A dosing pump sits on a bracket beside an upright laboratory rod. This part joins bracket and rod, and lets the user set the height.

- Rod: 12.7 mm, bright stainless steel, upright.
- Bracket: a plate 9.53 mm thick, with a round end 31.75 mm across in front of the rod. Its rear face is the datum; the rod's axis lies 22 mm behind it.
- The plate has two 5.5 mm holes, level, 7 mm to either side of the middle.
- Load: 100 N downward, 85 mm to the right of the rod and 38 mm in front of the datum.
- The cabinet's front is 67 mm behind the datum.
- Tightened with a hex key from the right.
- Quantity: 150 a year.

A plain round block does this: 31.75 mm bar in 6061 aluminium, the same width as the bracket's end, cut 38 mm long. Turning faces it; a drill jig does the rest.

The rod passes through a 12.8 mm cross hole, 22 mm from the front face. An M6 set screw from the right locks it, with about 9.5 mm of thread.

Two M5 threads, 9 mm deep, take the bracket. Their drilled points stay about 5 mm clear of the rod's hole. The load twists the joint by 100 × 0.085 = 8.5 N m. On screws 14 mm apart that is about 610 N each, plus 50 N of weight: 660 / 14.2 mm² = 46 MPa in shear, well within a steel screw. The forward overhang adds about 120 N of pull.

The rod's hole runs across the full 31.75 mm, which keeps the block from tilting on the rod.

The part in CadQuery (millimetres):

```python
"""Shelf clamp. Z = 0 is its front face, on the datum; Z runs to the rear, X to the right and Y down.

ROD_Y and SHELF_ARM_Y count from the cabinet's front.
"""

import math
import cadquery as cq

PITCH = {2.5: 0.45, 3: 0.5, 4: 0.7, 5: 0.8, 6: 1.0, 8: 1.25}  # ISO metric coarse

ROD_HOLE = 12.8
ROD_Y = -45
SHELF_ARM_Y = -67
SHELF_CLAMP_D, SHELF_CLAMP_L = 31.75, 38
SHELF_HOLES = [(x, 0, 0) for x in (-7, 7)]


def tapped(size, depth):
    """A blind thread, drilled three pitches deeper; the hole keeps the drill's point."""
    pitch = PITCH[size]
    drill = round(size - pitch + 0.01, 1) / 2
    drilled = depth + 3 * pitch
    return (
        cq.Workplane("XZ")
        .polyline([
            (0, 0),
            (size / 2, 0),
            (size / 2, depth),
            (drill, depth),
            (drill, drilled),
            (0, drilled + drill / math.tan(math.radians(59))),
        ])
        .close()
        .revolve(360, (0, 0), (0, 1))
    )


rod_z = ROD_Y - SHELF_ARM_Y
clamp = (
    cq.Workplane("XY")
    .circle(SHELF_CLAMP_D / 2)
    .extrude(SHELF_CLAMP_L)
    .faces("<Z").edges().chamfer(0.5)
    .faces(">Z").edges().chamfer(1)
)
for place in SHELF_HOLES:
    clamp = clamp.cut(tapped(5, 9).translate(place))

rod_hole = cq.Workplane("XZ", origin=(0, 0, rod_z)).circle(ROD_HOLE / 2).extrude(SHELF_CLAMP_D / 2, both=True)
side_hole = cq.Workplane("YZ", origin=(0, 0, rod_z)).circle(6 / 2).extrude(SHELF_CLAMP_D / 2)
clamp = clamp.cut(rod_hole).cut(side_hole)

result = clamp
```
